- Job: the flat backbone of a small racing quadcopter. It joins four motors, a camera pod, a flight board and a battery.
- Datum: centre of the plate, x across, y fore and aft.
- Motors on top at (±40.66, ±40.66) mm, 14 mm in diameter. Each has four M2 threads on a 9 mm circle, on the x and y directions, and a 4 mm shaft end that pokes below its face.
- M2 pod bolts from below at (±17.96, 0) and (0, ±17.96), under 4 mm hexagon spacers.
- M2 board screws at (±8, ±8).
- A 15 mm wide battery strap passes through the plate, left and right of the centre.
- Loads: 1.2 N up at each motor; 20 N down by hand on any one.
- At most 11 g, within 115 mm square.
- Handled bare-handed indoors. Crash damage must show and leave no splinters.
- 1,000 a year.

The hand load and the 11 g limit pull against each other. Carbon laminate would satisfy both, but it splinters, so I use 2 mm 7075-T6 aluminium, which bends visibly.

Solid, this outline weighs 13.1 g. Pockets 1.5 mm deep in the underside bring it to 9.6 g. Those under the arms start 25 mm from the centre; arm roots and screw seats stay solid. At that inner end, 20 N gives 20 × 32.5/2.46 = 264 MPa, against a yield of about 500.

The arms are 5.8 mm wide, and braces join them in pairs at front and rear. Three holes hold each motor, round a 4.2 mm shaft clearance. Two prongs reach 9.5 mm from its axis, 2.5 mm past the motor, to take knocks. The strap slots are 18.4 by 2.8 mm.

A router cuts everything from sheet with the underside up. Tumbling rounds the edges, and black anodising finishes it.

The model, in CadQuery:

```python
"""Main plate."""

from math import sqrt
import cadquery as cq

WHEELBASE = 115  # motor to motor, across the diagonal
MOTOR_PCD = 9  # 11xx motor face: M2 on a 9 mm circle
POD_SQUARE = 25.4  # whoop board face: M2 on a 25.4 mm square, turned 45 degrees
STACK_SQUARE = 16  # nano stack face: M2 on a 16 mm square
M2_CLEAR = 2.2
MOTOR_AT = WHEELBASE / 2 / sqrt(2)
BOLT_AT = POD_SQUARE / sqrt(2)
PLATE_T = 2
ARM_W = 5.8
BRACE_AT, BRACE_W, BRACE_R = 27.8, 2.5, 80  # inner edge: its distance from the centre, and its radius
BRACE_BLEND_R, WINDOW_CORNER_R = 12, 1.6
PRONG_REACH, PRONG_R, FORK_R = 9.5, 1.8, 5.2
PAD_LOBE_R, PAD_BAY_R, PAD_NECK_R = 2.4, 6.5, 4
SHAFT_HOLE, MOTOR_HOLE = 4.2, 2.1
LOBE_R, SIDE_BAY_R, END_BAY_R = 3.1, 6.5, 4.2
STRAP_AT, STRAP_L, STRAP_W = 12.1, 18.4, 2.8
CENTRE_HOLE = 8  # lightening hole under the pod
LEAD_IN = 0.3  # chamfer of the screw holes on the underside
POCKET_DEPTH, POCKET_R = 1.5, 1.2
ARM_POCKET = [(25, -1.3), (36, -1.9), (52.2, -1.9), (54.3, 0), (54.3, 2), (49.5, 2.3), (40, 6.3), (40, 1.9), (36, 1.9), (25, 1.3)]  # along and across the arm
CENTRE_POCKET = [(9.7, 5.8), (5.8, 5.8), (5.8, 10.4), (1.5, 14.6)]  # x and y of one quarter
BOLTS = [(BOLT_AT, 0), (0, BOLT_AT), (-BOLT_AT, 0), (0, -BOLT_AT)]
MOTORS = [(sx * MOTOR_AT, sy * MOTOR_AT) for sx, sy in ((1, 1), (-1, 1), (-1, -1), (1, -1))]
MOTOR_SCREWS = [spot for x, y in MOTORS for spot in ((x, y + MOTOR_PCD / 2), (x + x / MOTOR_AT * MOTOR_PCD / 2, y), (x, y - MOTOR_PCD / 2))]
STACK_SCREWS = [(sx * STACK_SQUARE / 2, sy * STACK_SQUARE / 2) for sx, sy in ((1, 1), (-1, 1), (-1, -1), (1, -1))]
ALONG_ARM, ACROSS_ARM = cq.Vector(1, 1).normalized(), cq.Vector(-1, 1).normalized()


def toward(start, goal, distance):
    return start + (goal - start).normalized() * distance


def apex(a, from_a, b, from_b):
    """The point at these distances from a and b, to the right of the way from a to b."""
    way, span = (b - a).normalized(), (b - a).Length
    ahead = (from_a**2 - from_b**2 + span**2) / (2 * span)
    return a + way * ahead + cq.Vector(way.y, -way.x) * sqrt(from_a**2 - ahead**2)


def beside_arm(side, radius, point, distance, outward):
    """A round that touches one edge of the arm and has its centre at a distance from a point: the centre, and where it touches."""
    across = side * (ARM_W / 2 + radius)
    along = point.dot(ALONG_ARM) + outward * sqrt(distance**2 - (across - point.dot(ACROSS_ARM)) ** 2)
    return ALONG_ARM * along + ACROSS_ARM * across, ALONG_ARM * along + ACROSS_ARM * (side * ARM_W / 2)


def arc(start, end, centre, turn):
    """An arc about a centre; turn is 1 for counter-clockwise and -1 for clockwise."""
    chord = (end - start).normalized()
    return cq.Edge.makeThreePointArc(start, centre + cq.Vector(chord.y, -chord.x) * (turn * (start - centre).Length), end)


def plate_quarter():
    """A quarter of the plate's outline, and half of a window between brace and arms, as tangent lines and arcs."""
    motor, brace = cq.Vector(MOTOR_AT, MOTOR_AT), cq.Vector(0, BRACE_AT + BRACE_R)
    side_lobe, end_lobe, pad_lobe = cq.Vector(BOLT_AT, 0), cq.Vector(0, BOLT_AT), motor - cq.Vector(0, MOTOR_PCD / 2)
    side_prong, end_prong = motor + cq.Vector(PRONG_REACH - PRONG_R, 0), motor + cq.Vector(0, PRONG_REACH - PRONG_R)
    side_bay, arm_root = beside_arm(-1, SIDE_BAY_R, side_lobe, LOBE_R + SIDE_BAY_R, 1)
    neck, arm_end = beside_arm(-1, PAD_NECK_R, pad_lobe, PAD_LOBE_R + PAD_NECK_R, -1)
    pad_bay = apex(pad_lobe, PAD_LOBE_R + PAD_BAY_R, side_prong, PRONG_R + PAD_BAY_R)
    fork = apex(side_prong, PRONG_R + FORK_R, end_prong, PRONG_R + FORK_R)
    blend = apex(brace, BRACE_R - BRACE_W - BRACE_BLEND_R, end_prong, PRONG_R + BRACE_BLEND_R)
    rounds = [(neck, -1, PAD_NECK_R), (pad_lobe, 1, PAD_LOBE_R), (pad_bay, -1, PAD_BAY_R), (side_prong, 1, PRONG_R), (fork, -1, FORK_R), (end_prong, 1, PRONG_R), (blend, -1, BRACE_BLEND_R)]
    blend_end = toward(brace, blend, BRACE_R - BRACE_W)
    joints = [arm_end, *(toward(a[0], b[0], a[2]) for a, b in zip(rounds, rounds[1:])), blend_end]
    lobe_end = toward(side_lobe, side_bay, LOBE_R)
    outline = [
        arc(cq.Vector(BOLT_AT + LOBE_R, 0), lobe_end, side_lobe, 1),
        arc(lobe_end, arm_root, side_bay, -1),
        cq.Edge.makeLine(arm_root, arm_end),
        *(arc(a, b, centre, turn) for a, b, (centre, turn, _) in zip(joints, joints[1:], rounds)),
        arc(blend_end, cq.Vector(0, BRACE_AT + BRACE_W), brace, -1),
    ]
    end_bay, edge_start = beside_arm(1, END_BAY_R, end_lobe, LOBE_R + END_BAY_R, 1)
    corner, edge_end = beside_arm(1, WINDOW_CORNER_R, brace, BRACE_R + WINDOW_CORNER_R, -1)
    lobe_end, corner_end = toward(end_lobe, end_bay, LOBE_R), toward(brace, corner, BRACE_R)
    window = [
        arc(cq.Vector(0, BOLT_AT + LOBE_R), lobe_end, end_lobe, -1),
        arc(lobe_end, edge_start, end_bay, 1),
        cq.Edge.makeLine(edge_start, edge_end),
        arc(edge_end, corner_end, corner, 1),
        arc(corner_end, cq.Vector(0, BRACE_AT), brace, -1),
    ]
    return outline, window


def pocket_corners():
    """The corners of the pocket under one arm, and of the one under the middle."""
    arm = [(ALONG_ARM * along + ACROSS_ARM * across).toTuple()[:2] for along, across in ARM_POCKET]
    half = [*CENTRE_POCKET, *((-x, y) for x, y in reversed(CENTRE_POCKET))]
    return arm, [*half, *((-x, -y) for x, y in half)]


def plate_pockets():
    arm, centre = (
        cq.Workplane("XY")
        .placeSketch(cq.Sketch().polygon([*corners, corners[0]]).vertices().fillet(POCKET_R))
        .extrude(POCKET_DEPTH)
        for corners in pocket_corners()
    )
    return arm.mirror("YZ", union=True).mirror("XZ", union=True).union(centre)


outline, window = plate_quarter()
outline += [edge.mirror("YZ") for edge in outline]
outline += [edge.mirror("XZ") for edge in outline]
window += [edge.mirror("YZ") for edge in window]
rim, opening = cq.Wire.combine(outline)[0], cq.Wire.combine(window)[0]

plate = (
    cq.Workplane("XY")
    .newObject([rim, opening, opening.mirror("XZ")])
    .toPending()
    .pushPoints([(-STRAP_AT, 0), (STRAP_AT, 0)])
    .slot2D(STRAP_L, STRAP_W, 90)
    .pushPoints([(0, 0)])
    .circle(CENTRE_HOLE / 2)
    .pushPoints(MOTORS)
    .circle(SHAFT_HOLE / 2)
    .extrude(PLATE_T)
    .cut(plate_pockets())
)
for spots, d in ((MOTOR_SCREWS, MOTOR_HOLE), (BOLTS + STACK_SCREWS, M2_CLEAR)):
    plate = (
        plate.faces("<Z")
        .workplane(origin=(0, 0, 0))
        .pushPoints([(x, -y) for x, y in spots])  # y runs the other way on the underside
        .cskHole(d, d + 2 * LEAD_IN, 90)
    )

result = plate
```
